Design a removable cover for the rear top of a robot's tub, to keep debris and fingers away from two gearmotors. One is needed a year.

Take the middle of the tub's rear top edge as datum. The tub is 270 mm wide. Its top has a flat flange 35 mm wide along each side, with a 3 mm outside bend radius, and is open between them. Each flange has M4 nuts 115 mm from the middle, at 15 and 70 mm ahead of the rear edge.

A plastic drum dips into the opening from above. At 2 mm over the flanges it is 169 mm wide at 115 mm ahead of datum, then rounds off and ends 52 mm ahead. Higher up it is wider: it lies lengthwise, 362 mm in diameter, with its axis 162 mm over the flanges and its end rounded to 105 mm radius. It moves a little in a blow and must not hit the cover. Farther forward the drum itself shields the opening.

The cover carries no load from the robot. The hall is dry.

This is a guard and carries no structure, so a flat sheet is enough. I use 2 mm 5052 aluminium, laser-cut, which needs no paint in a dry hall.

The sheet is 264 mm wide, 3 mm short of the tub on each side, so it lies on the flat of the flanges and stays off the bend radius. It runs 115 mm forward from the tub's rear edge, to where the drum takes over.

The drum decides the front edge. I cut an arc of 102 mm radius, which leaves at least 10 mm round the dome on the level, so that it can shift in a blow. The drum widens upward over the cover's edge, so straight down it has only 6 mm, and at its nearest it is 5 mm away. Behind the arc a strip 36 mm deep still joins the two sides, and the front ends are 33 mm wide, so they rest on the flanges. Four 4.5 mm holes match the nuts.

CAD program (OpenSCAD, mm):

```openscad
/*
Deck.

The origin is the middle of its front edge, on its underside, 115 mm ahead of the brief's datum; y runs aft and z up.
DECK_Y, DECK_NOTCH_Y and the y of DECK_SCREWS count from the robot's nose, where the tub's rear edge is at 510.
*/

$fn = 96;

SIDES = [-1, 1];
CLEAR_M4 = 4.5;  // clearance hole of an M4 screw
PLATE = 3;
NOSE_DEPTH = 125;
TUB_WIDTH = 270;
TUB_LENGTH = 383;
BULKHEAD_THICK = 2;  // the sheet between the robot's nose and the tub
TUB_Y = NOSE_DEPTH + BULKHEAD_THICK;
TUB_END = TUB_Y + TUB_LENGTH;
DECK_THICK = 2;
DECK_Y = 395;
DECK_NOTCH_Y = 372;
DECK_NOTCH_R = 102;
DECK_SCREWS = [for (s = SIDES, y = [440, 495]) [s * 115, y]];

module rounded_rectangle(width, depth, r) {
    translate([-width / 2, 0])
        offset(r = r) offset(delta = -r)
            square([width, depth]);
}

module deck() {
    linear_extrude(DECK_THICK)
        difference() {
            rounded_rectangle(TUB_WIDTH - 2 * PLATE, TUB_END - DECK_Y, 5);
            translate([0, DECK_NOTCH_Y - DECK_Y])
                circle(DECK_NOTCH_R, $fn = 360);
            for (p = DECK_SCREWS)
                translate([p[0], p[1] - DECK_Y])
                    circle(d = CLEAR_M4);
        }
}

deck();
```
